Two cable bundles climb the outside of a robot's lower arm, past a gas spring, and need something to be clamped to. Positions are (forward, up) in mm from the shoulder axis.

Three posts for M10 screws stand at (-131, 322), (-66, 835) and (-66, 928), all ending in one plane. The spring's upper eye, centred at (20, 740), comes within 5 mm of that plane from the arm's side.

Four clamps, each with two M6 screws 68 mm apart across the bundle and a foot of 82 by 44 mm, go at (-34, 345), (-34, 790), (-100, 275) and (-100, 885). Customers also want a bar to tie their own lines to, near (-170, 770), between rail and arm. Allow 300 N from the swinging bundles. 1,000 a year; long plates are deburred by hand.

A flat plate on the posts' plane passes outside the spring's eye and gives all four clamps one face. It is 6 mm S235, 700 mm tall and 166 wide, cut by laser with 11 mm holes for the posts and M6 threads for the clamps.

The longest span between posts is 513 mm. 300 N in its middle gives 38 N m, or about 52 MPa in the narrowest 124 mm of flat plate. A 30 mm lip along the front edge, bent away from the arm, stiffens it further and leaves 7 mm beside the clamps.

Between the outer clamps the rear edge is cut back by 42 mm, which saves 0.9 kg on a moving arm. A 30 mm wide tab reaches out there and turns toward the arm: that is the tie bar, in the same sheet. The blank is brushed while still flat, then bent, tapped and powder coated.

CAD program (FreeCAD, mm):

```python
"""Harness rail. X is forward and Z up from the shoulder axis; the posts end at Y = -194, and the arm lies toward +Y."""

import math
import FreeCAD as App
import Part
from FreeCAD import Vector


def polar(radius, angle, centre=(0, 0)):
    return (centre[0] + radius * math.cos(math.radians(angle)), centre[1] + radius * math.sin(math.radians(angle)))


CLEAR = {3: 3.4, 4: 4.5, 5: 5.5, 6: 6.6, 8: 9, 10: 11, 12: 13.5, 16: 17.5, 20: 22}
BRACKET_T = 6
RAIL_X = (-146, 20)
RAIL_Y = -194
RAIL_Z = (245, 945)
RAIL_POSTS = [(-131, 322), (-66, 835), (-66, 928)]
RAIL_CLAMPS = {"sleeve": [(-34, 345), (-34, 790)], "dress": [(-100, 275), (-100, 885)]}
RAIL_TAB_X, RAIL_TAB_Y, RAIL_TAB_Z = -170, -120, (758, 788)  # a tie bar for the user's lines
CLAMP_PITCH = {"small": 68, "large": 80}


def outline(corners):
    """A face through corners (u, v); a third number rounds the corner."""
    points, ends, edges = [Vector(c[0], c[1], 0) for c in corners], [], []
    for k, (point, corner) in enumerate(zip(points, corners)):
        size = corner[2] if len(corner) > 2 else 0
        if not size:
            ends.append((point, None, point))
            continue
        back = (points[k - 1] - point).normalize()
        on = (points[(k + 1) % len(points)] - point).normalize()
        half = back.getAngle(on) / 2
        leg = size / math.tan(half)
        crown = point + (back + on).normalize() * (size / math.sin(half) - size)
        ends.append((point + back * leg, crown, point + on * leg))
    for (start, crown, end), following in zip(ends, ends[1:] + ends[:1]):
        if crown is not None:
            edges.append(Part.Arc(start, crown, end).toShape())
        edges.append(Part.LineSegment(end, following[0]).toShape())
    return Part.Face(Part.Wire(edges))


def slab(sketch, z0, z1):
    return sketch.translated(Vector(0, 0, z0)).extrude(Vector(0, 0, z1 - z0))


def pocket(sketch, y0, y1):
    """The cutter for a sketch in X and Z."""
    face = sketch.rotated(Vector(0, 0, 0), Vector(1, 0, 0), 90).translated(Vector(0, y0, 0))
    return face.extrude(Vector(0, y1 - y0, 0))


def bored(points, d, y0, y1):
    return [Part.makeCylinder(d / 2, abs(y1 - y0), Vector(x, y0, z), Vector(0, y1 - y0, 0)) for x, z in points]


def folded(corners, t, bend=1):
    """The section of a strip of thickness t that lies left of a path with square corners; bend is the inner radius in thicknesses."""
    points, inner, outer = [Vector(x, y, 0) for x, y in corners], bend * t, (bend + 1) * t
    ways = [(b - a).normalize() for a, b in zip(points, points[1:])]
    lefts = [Vector(-w.y, w.x, 0) * t for w in ways]
    first, last = points[0] + lefts[0], points[-1] + lefts[-1]
    near, far = [corners[0]], [(first.x, first.y)]
    for k in range(1, len(points) - 1):
        turns_left = ways[k - 1].cross(ways[k]).z > 0
        corner = points[k] + lefts[k - 1] + lefts[k]
        near.append((*corners[k], outer if turns_left else inner))
        far.append((corner.x, corner.y, inner if turns_left else outer))
    return outline([*near, corners[-1], (last.x, last.y), *far[::-1]])


def clamp_size(name):
    """Both bundles take the small clamp on this rail; the large one is for other places on the robot."""
    return "large" if name in ("large", "base sleeve", "wrist dress", "gun dress", "horn") else "small"


def clamp_holes(name, at, turn=0):
    """The two screws of a cable clamp whose bundle runs at the angle turn."""
    return [polar(CLAMP_PITCH[clamp_size(name)] / 2, turn + side, at) for side in (90, -90)]


t = BRACKET_T
rail = slab(folded([(RAIL_X[1], RAIL_Y - 30), (RAIL_X[1], RAIL_Y), (RAIL_X[0], RAIL_Y)], t), *RAIL_Z)
rail = rail.cut(pocket(outline([(-150, 352), (-104, 380, 10), (-104, 825, 10), (-150, 853)]), RAIL_Y, RAIL_Y - t))
tab = slab(folded([(-100, RAIL_Y), (RAIL_TAB_X, RAIL_Y), (RAIL_TAB_X, RAIL_TAB_Y)], t), *RAIL_TAB_Z)
rail = rail.fuse(tab).removeSplitter()
holes = bored(RAIL_POSTS, CLEAR[10], RAIL_Y, RAIL_Y - t)
holes += bored([hole for kind, row in RAIL_CLAMPS.items() for at in row for hole in clamp_holes(kind, at, 90)], 6, RAIL_Y, RAIL_Y - t)
rail = rail.cut(holes)

result = rail
Part.show(result)
```
